- Fills the gap beside a finger's hinge so that the moving segment stays centred in its fork.
- The hinge pin is 4 mm in diameter, and the gap between segment and fork cheek is 2.1 mm wide.
- A bundle of four thin sensor wires passes through the same gap, its centre 4 to 4.5 mm behind the pin's axis. It must not be pinched or cut.
- The joint swings through up to about 80°, many times an hour, with light side loads and no regular greasing.
- Five per hand, 2,000 a year.

A loose ring on the pin is enough. It rubs on aluminium without grease and lies next to thin wires, so I choose acetal, which slides dry and has no hard edge to cut insulation.

The length is 2 mm, which leaves 0.1 mm of side play in the gap. The 4.1 mm bore turns freely on the pin.

The outside diameter is a compromise. A larger ring would guide the segment better but would crowd the wires. At 5.6 mm the ring ends 2.8 mm from the axis, 1.2 to 1.7 mm short of the bundle's centre. If the wires are drawn inward as the joint bends, they meet a smooth round of that radius and not the steel pin.

It is turned from rod, which needs no tool; 2,000 plain rings a year wouldn't justify a mould.

CAD program (CadQuery, mm):

```python
"""Knuckle spacer."""

import cadquery as cq

SPACER_L = 2
KNUCKLE_SPACER = (4.1, 5.6)


def make_ring(bore, outside, length):
    return cq.Workplane("XY").circle(outside / 2).circle(bore / 2).extrude(length)


result = make_ring(*KNUCKLE_SPACER, SPACER_L)
```
